Each rear wheel of a delivery robot runs on a fixed 15 mm axle that stands out from a steel bracket. Design the spacer that fills the 20 mm between the bracket's face and the first wheel bearing, whose inner ring is 20.4 mm across; an M14 nut behind the bracket clamps everything together. Measured from the bracket, a brake with a 24 mm opening surrounds the first 11 mm, and a 7 mm wide rotary seal, seated in a 30 mm bore of the turning hub, runs on the spacer from 12.5 to 19.5 mm. The hub, with its seal already in, is on the axle before the spacer is pushed in from the bracket's side. A hard sill loads the tyre with 4.4 kN, 44 mm from the bracket. It lives in wet and grit; 200 a year.

The spacer is clamped between bracket and bearing, so it carries much of the wheel's bending: 4.4 kN × 44 mm = 194 N m. An outside diameter of 20 mm suits a standard 20 x 30 x 7 seal and stays within the bearing's inner ring, so it can't rub on the turning parts. The bore is 15.1 mm, which slides over the axle.

That section has a modulus of 530 mm³. If it took all the bending alone it would see 366 MPa. The nut's clamping adds to this, while the axle inside takes a share. I therefore turn it from stainless 420 bar, sold tempered to a yield of about 600 MPa, which also keeps rust from under the seal's lip.

As turned from that bar, though, it would be no track for the seal: it would have only about 25 HRC, where the lip needs at least 45, and turning leaves a fine thread that pumps water and grit past the lip. I therefore have it turned with 0.3 mm left on the outside diameter and hardened to about 50 HRC, which also raises the yield. The temper is kept to about 200 °C, because a hotter one would cost it rust resistance. Then the outside is plunge-ground to 20 mm, at Ra 0.2 to 0.8 µm.

The bearing end has a 0.8 mm chamfer, because that end is pushed through the seal. The foot has only 0.3 mm chamfers, to keep its bearing face wide.

CAD program (build123d, mm):

```python
"""Corner sleeve. z = 0 is the middle of the tyre: the foot on the bracket lies at z = -44, the bearing end at z = -24."""

from build123d import *

HUB_BEARINGS = (-24, 16)
FORK_FACE = 44
AXLE_D = 15
SLEEVE_D = 20  # the seal's track: hardened to about 50 HRC after turning, then plunge-ground to Ra 0.2 to 0.8 µm


def profile(*points):
    """Half section of a turned piece as (radius, z); a third number chamfers that corner."""
    out = []
    for before, point, after in zip([points[-1], *points], points, [*points[1:], points[0]]):
        here = Vector(point[:2])
        out += [tuple(here + (Vector(p[:2]) - here).normalized() * point[2])[:2] for p in (before, after)] if point[2:] else [point]
    return [(round(r, 4), round(z, 4)) for r, z in out]


def half_section(points):
    with BuildSketch(Plane.XZ) as sketch:
        with BuildLine():
            Polyline(points, close=True)
        make_face()
    return sketch.sketch


def turned(*points):
    with BuildPart() as piece:
        revolve(half_section(profile(*points)), Axis.Z)
    return piece.part


def sleeve_profile(face, *steps):
    outside, start = [], -face
    for d, height in steps:
        outside += [(d / 2, start), (d / 2, height - face, 0.5)]
        start = height - face
    heel, *outside = *outside, (SLEEVE_D / 2, start), (SLEEVE_D / 2, HUB_BEARINGS[0], 0.8)
    return profile((AXLE_D / 2 + 0.05, -face, 0.3), (*heel, 0.3), *outside, (AXLE_D / 2 + 0.05, HUB_BEARINGS[0]))


result = turned(*sleeve_profile(FORK_FACE))
```
